Two planetary stages share this fixed ring: suns of 16 teeth, three planets of 29 each, module 0.8, 20°, orbit radius 18 mm. The planets are hardened steel, in grease.

Count z from the output bearing's outer ring (63.5 mm outside), which this part must hold down. The slow stage's planets run at z 1.5 to 7.5 and press with 350 N each; the fast stage's teeth run at z 11.5 to 13.5, with under a fifth of that. The housing below has a 66 mm bore up to its face at z 2. The motor can above has a 66 mm bore from z 15 to its floor at z 16.5. Three M3 screws on an 80 mm circle pass through the can and this part into threads in the housing. A 2.5 mm dowel at radius 35.6 mm, in line with one screw, stands 5 mm out of the housing. The ring resists 36 N m. It is worn on the body, so weight matters. Ten a year.

The planets fix the tooth count: 16 + 2 × 29 = 74. The tooth force over face width and module is 350 / (6 × 0.8) = 73 MPa, perhaps 200 at the root, so 7075-T6 can replace steel. Hard anodising gives the flanks a surface to run on.

Both pilots and the bore are turned in one chucking, since they align housing, gears and motor. The pilots measure 65.94 mm, and the lower one has to press on the bearing ring. The housing's recess above the bearing is 2 mm deep, and a pilot of just 2 mm that came out a few hundredths short would leave the ring loose. So the lower pilot is turned to 0.03 mm more than the depth measured from the housing's face to the seated bearing, which makes it 2.03 mm at nominal size. The screws then clamp the bearing ring, and a gap of 0.03 mm stays open at the housing's face. The body between them is 66.6 mm across, which leaves 2.7 mm behind the tooth roots. Three milled lobes take the screws.

A gear shaper cuts the teeth of both stages in one setting. A groove from z 7.9 to 11.05 then separates the stages and holds grease, and above z 14.1 the bore is cleared, so teeth remain only round the two stages.

If the screws slipped, the dowel alone would take 36 / 0.0356 = 1 kN, or about 80 MPa in its hole.

The model, in build123d:

```python
"""Ring gear. z = 15.5 here is the brief's z = 0, on the output bearing's outer ring."""

import math
from build123d import *

CLEAR = {3: 3.4, 4: 4.5}  # clearance holes by thread
LEAD_IN = 0.3
DOWEL_PLAY = 0.02
PILOT_PLAY = 0.06
PILOT_NIP = 0.03  # the lower pilot is longer by this than the measured depth to the seated bearing, and so clamps its ring
MODULE = 0.8
RING_TEETH = 74
BACKLASH = 0.05
POST_R = 40
POST_D = 7
BLEND = 3.2
RING_PIN = 2.5
RING_PIN_R = 35.6
RING_Z, RING_TOP, RING_D, RING_WALL, PILOT = 15.5, 32, 66, 66.6, 2
HOUSING_TOP = RING_Z + PILOT
RING_RELIEF = (63, 29.6)
RING_GROOVE = 23.4, 3.15  # between the stages, for grease: level and width
CAN_Z = 30.5
UP = Align.CENTER, Align.CENTER, Align.MIN


def sin(degrees):
    return math.sin(math.radians(degrees))


def cos(degrees):
    return math.cos(math.radians(degrees))


def polar(r, degrees):
    return r * cos(degrees), r * sin(degrees)


def turned(section):
    """A solid of revolution about z from (diameter, z) corners."""
    with BuildPart() as blank:
        with BuildSketch(Plane.XZ):
            Polygon(*[(d / 2, z) for d, z in section], align=None)
        revolve(axis=Axis.Z)
    return blank.part


def sleeve(bore, d, length, edge=0):
    if not edge:
        return turned([(bore, 0), (d, 0), (d, length), (bore, length)])
    return turned([(bore, 0), (d - 2 * edge, 0), (d, edge), (d, length - edge), (d - 2 * edge, length), (bore, length)])


def flanks(teeth, inner, outer, thinner, steps=2):
    """For each involute tooth its two flanks, as points from the radius inner to outer and back."""
    pitch = MODULE * teeth / 2
    base = pitch * cos(20)
    involute = lambda r: math.sqrt(max(r / base, 1) ** 2 - 1) - math.acos(min(base / r, 1))
    half = lambda r: math.degrees(math.pi / 2 / teeth - thinner / 2 / pitch + involute(pitch) - involute(r))
    radii = [max(inner, base) + (outer - max(inner, base)) * k / steps for k in range(steps + 1)]
    radii = [inner] * (inner < base) + radii
    return [[[polar(r, 360 * k / teeth + side * half(r)) for r in radii[::-side]] for side in (-1, 1)] for k in range(teeth)]


def toothed(teeth, inner, outer, thinner):
    outline, edges = flanks(teeth, inner, outer, thinner), []
    for k, (rise, fall) in enumerate(outline):
        edges += [Edge.make_line(*rise[:2])] * (len(rise) > 3) + [Edge.make_three_point_arc(*rise[-3:]), Edge.make_three_point_arc(rise[-1], polar(outer, 360 * k / teeth), fall[0]), Edge.make_three_point_arc(*fall[:3])]
        edges += [Edge.make_line(*fall[-2:])] * (len(fall) > 3) + [Edge.make_line(fall[-1], outline[(k + 1) % teeth][0][0])]
    return Face(Wire(edges))


RING_GAPS = RING_TEETH, MODULE * (RING_TEETH / 2 - 0.9), MODULE * (RING_TEETH / 2 + 1.25), -BACKLASH


def lobed(d):
    """A round wall with a lobe for each of the three through screws."""
    with BuildSketch() as plan:
        Circle(d / 2)
        with PolarLocations(POST_R - 5, 3):
            SlotCenterToCenter(10, POST_D)
        offset(amount=BLEND)
        offset(amount=-BLEND)
    return plan.sketch


lobes = lobed(RING_WALL)
with BuildPart() as ring:
    with BuildSketch(Plane.XY.offset(HOUSING_TOP)):
        add(lobes)
    extrude(amount=CAN_Z - HOUSING_TOP)
    with Locations((0, 0, RING_Z - PILOT_NIP)):
        add(sleeve(40, RING_D - PILOT_PLAY, RING_TOP - RING_Z + PILOT_NIP, LEAD_IN))
    extrude(toothed(*RING_GAPS), amount=RING_TOP + 1, mode=Mode.SUBTRACT)
    for z, width in ((RING_RELIEF[1], RING_TOP), RING_GROOVE):
        with Locations((0, 0, z)):
            Cylinder(RING_RELIEF[0] / 2, width, align=UP, mode=Mode.SUBTRACT)
    with PolarLocations(POST_R, 3):
        Hole(CLEAR[3] / 2, 2 * RING_TOP)
    with Locations((RING_PIN_R, 0)):
        Hole((RING_PIN + DOWEL_PLAY) / 2, 2 * RING_TOP)

result = ring.part
```
